Under a pool cleaner's dirt tub, water and debris come up through a port. When the pump stops, this flap must fall shut and keep the dirt in.
- The port is 74 × 14 mm in a flat, level seat; take its centre as the datum, X along it.
- Three Ø3 holes for fastening lie at X = −30, 0 and 30, 10.5 mm to one side of the port's centreline. The seat is 2.5 mm thick there and can be reached from below.
- Two pegs stand 3 mm above the seat, one beyond each end of the port, with their inner faces 80.2 mm apart.
- 29 mm of height is free above the seat.
- About 25 L/min flows up through the port, with leaves and sand.
- Chlorinated water; no tools for fitting.
- 100,000 a year.

A hinge with a pin could jam on sand, so the flap is its own hinge: one sheet of pressed silicone, 79 × 23.4 × 1.5 mm, held along one long edge. It laps the port by 2.5 mm at the ends and 2.7 mm at the free edge, and clears the pegs by 0.6 mm at each end.

Three tails hold it. Each has a 3 mm neck as long as the seat is thick, a 4.2 mm barb, and a thin 12 mm lead. The fitter drops the lead through the hole and pulls until the barb pops out below. The barbs are soft enough to strip from the mould.

At 25 L/min the water passes the open port at only 0.40 m/s, so the flap must bend easily. How much of the pump's suction 1.5 mm of silicone costs is to be measured.

The model, in CadQuery:

```python
"""Intake flap. The origin is the middle of its underside; the port's centre lies at Y = 2."""

import cadquery as cq

THIN = 2.5  # thickness of the seat at the holes
TAIL_D, TAIL_BARB_D, TAIL_BARB_L = 3, 4.2, 3  # pull-through tails
TAIL_LEAD_D, TAIL_LEAD_L = 2, 12  # the thin end that goes through first and is pulled
INTAKE_TAILS, INTAKE_TAIL_OFF = (-30, 0, 30), -8.5
INTAKE_FLAP_L, INTAKE_FLAP_W, INTAKE_FLAP_T = 79, 23.4, 1.5


def turned(*points):
    """A body of revolution about Z through (radius, z)."""
    return cq.Workplane("XZ").polyline(points).close().revolve(360, (0, 0, 0), (0, 1, 0))


def tail(grip):
    """A barbed tail under z = 0, pulled by its lead through a wall of that thickness."""
    neck, lead = -grip - TAIL_BARB_L, TAIL_LEAD_D / 2
    return turned(
        (0, 0),
        (TAIL_D / 2, 0),
        (TAIL_D / 2, -grip),
        (TAIL_BARB_D / 2, -grip),
        (TAIL_BARB_D / 2, -grip - 0.5),
        (lead, neck),
        (lead - 0.15, neck - TAIL_LEAD_L),
        (0, neck - TAIL_LEAD_L),
    )


flap = (
    cq.Workplane("XY")
    .box(INTAKE_FLAP_L, INTAKE_FLAP_W, INTAKE_FLAP_T, centered=(True, True, False))
    .edges("|Z")
    .fillet(3)
)
for x in INTAKE_TAILS:
    flap = flap.union(tail(THIN).translate((x, INTAKE_TAIL_OFF, 0)))

result = flap
```
